- Lifts one corner of a 60 g toy quadcopter. It turns clockwise seen from above, under a motor whose shaft points down.
- Measured down from the motor's face: a 2.5 nose ends at 0.5, and the 1.0 steel shaft at 5.0.
- A guard ring of 28.2 radius begins level with the motor's face. The blades must stay below it and within it.
- Thrust: 0.15 N in hover, 0.26 N at full throttle.
- The motor can give 1.2 mN m at about 29,500 rev/min.
- It meets walls and furniture often, and users replace it by hand.
- The other two corners carry a propeller of the opposite hand; users must be able to tell them apart.
- 200,000 a year.

The largest disc hovers on the least power, so the propeller fills the ring: 55 mm across, 0.7 mm inside the ring's radius. Two blades are enough and balance each other.

The pitch is 24 mm, chosen to load the motor to its limit at full throttle. Near the hub the blade angle is held at 24°, so the root stays shallow. The chord is widest, 7.5 mm, at 17 mm radius.

PP bends in a bump and springs back. Stress allows it: 0.13 N on each blade, acting some 12 mm beyond the 7 mm radius, gives 2 to 3 MPa in a section 5.8 mm wide and 0.9 mm thick. At full speed some 0.09 g of blade at 16 mm radius pulls with about 14 N, which adds about 3 MPa. A small rib stiffens each root from below. Edges are 0.5 mm thick, so that the mould fills.

The 0.96 mm bore grips the 1.0 mm shaft over about 4 mm and pulls off by hand; its hold must be tested. One raised dot on each blade marks the hand without upsetting the balance.

The model, in build123d:

```python
"""Propeller CW. z = 0 lies 2.7 below the motor's face, and +z points up, toward the motor."""

import functools
import math
from build123d import *

DRAFT = 1.0
DOT_D, DOT_H, DOT_PITCH = 1.2, 0.25, 2  # one dot on clockwise propellers, two on the others; the quadcopter's top cover has the same dots beside each arm
MOTOR_SHAFT = 1.0
PROP_HUB_D = 4.1
PROP_BELOW = 2.6
PROP_ABOVE = 1.9
PROP_FIT = 0.04
BLADE_ROWS = [(1.2, 3.0), (3, 4.3), (7, 5.8), (12, 7.1), (17, 7.5), (22, 6.6), (25, 4.9), (26.7, 2.9), (27.5, 0.9)]  # radius, width
BLADE_PITCH, BLADE_STEEPEST, BLADE_CAMBER = 24, 24, 0.03  # the pitch that loads the motor to its driver's limit on a fresh cell
BLADE_T, BLADE_EDGE = 0.9, 0.5  # the edges are as thick as the melt needs
ROOT_RIB_L, ROOT_RIB_W, ROOT_RIB_H = 5.6, 0.8, 1.7
PROP_GATE_R, PROP_DIMPLE_D, PROP_DIMPLE = 1.65, 1.3, 0.4  # the gate lies in a dimple, clear of the motor's nose
DOWN = (Align.CENTER, Align.CENTER, Align.MAX)


def tan(angle):
    return math.tan(math.radians(angle))


def across(y):
    """Sketch plane (x, z) at y; it extrudes toward -y."""
    return Plane.XZ.offset(-y)


def post(at, d, z0, z1, draft=DRAFT):
    """A round post or hole, d across at z0, that narrows toward z1."""
    return Solid.make_cone(d / 2, d / 2 - abs(z1 - z0) * tan(draft), abs(z1 - z0), Plane(origin=(*at, z0), z_dir=(0, 0, z1 - z0)))


def dots(count):
    """Raised marks in a row along x, on z = 0."""
    with BuildPart() as marks:
        with GridLocations(DOT_PITCH, 0, count, 1):
            add(post((0, 0), DOT_D + 0.4, -DOT_H, DOT_H, 35))
    return marks.part


def four(shape, start=0):
    return [shape.rotate(Axis.Z, start + 90 * k) for k in range(4)]


def blade_line(radius, width, lift, crown):
    """Leading edge, crown and trailing edge of a clockwise blade, as (y, z)."""
    rise = width / 2 * min(BLADE_PITCH / (2 * math.pi * radius), tan(BLADE_STEEPEST))
    return (-width / 2, rise + lift), (0, BLADE_CAMBER * width + crown), (width / 2, -rise + lift)


@functools.cache
def plain_propeller():
    """Clockwise, without its marks."""
    with BuildPart() as blade:
        for radius, width in BLADE_ROWS:
            thick = min(BLADE_T, 0.7 + 0.04 * width)
            back, face = (blade_line(radius, width, side * BLADE_EDGE / 2, side * thick / 2) for side in (1, -1))
            with BuildSketch(Plane.YZ.offset(radius)):
                with BuildLine():
                    Spline(*back)
                    Line(back[2], face[2])
                    Spline(*face[::-1])
                    Line(face[0], back[0])
                make_face()
        loft()
        with BuildSketch(across(ROOT_RIB_W / 2)):  # rib under the root
            Polygon((PROP_HUB_D / 2 - 0.5, -ROOT_RIB_H), (ROOT_RIB_L, 0.2), (PROP_HUB_D / 2 - 0.5, 0.2), align=None)
        extrude(amount=ROOT_RIB_W)
    with BuildPart() as propeller:
        with BuildSketch(Plane.XZ) as hub:
            Polygon((0, -PROP_BELOW), (PROP_HUB_D / 2, -PROP_BELOW), (PROP_HUB_D / 2 + 0.05, 0), (PROP_HUB_D / 2, PROP_ABOVE), (0, PROP_ABOVE), align=None)
            fillet(hub.vertices().group_by(Axis.Y)[0].sort_by(Axis.X)[-1], 0.7)
        revolve(axis=Axis.Z)
        with PolarLocations(0, 2):
            add(blade.part)
        with Locations((0, 0, PROP_ABOVE)):
            CounterSinkHole((MOTOR_SHAFT - PROP_FIT) / 2, MOTOR_SHAFT / 2 + 0.3)
            with PolarLocations(PROP_GATE_R, 2, 90):
                Cylinder(PROP_DIMPLE_D / 2, PROP_DIMPLE, align=DOWN, mode=Mode.SUBTRACT)
    return propeller.part


def blade_dots(count, hand):
    """On top of both blades, so that they balance; hand: 1 clockwise, -1 anticlockwise."""
    radius, width = BLADE_ROWS[2]
    slope = min(math.degrees(math.atan(BLADE_PITCH / (2 * math.pi * radius))), BLADE_STEEPEST)
    return four(Pos(radius, 0, BLADE_CAMBER * width + BLADE_T / 2) * Rot(-hand * slope, 0, 0) * dots(count))[::2]


with BuildPart() as propeller:
    add(plain_propeller())
    add(blade_dots(1, 1))

result = propeller.part
```
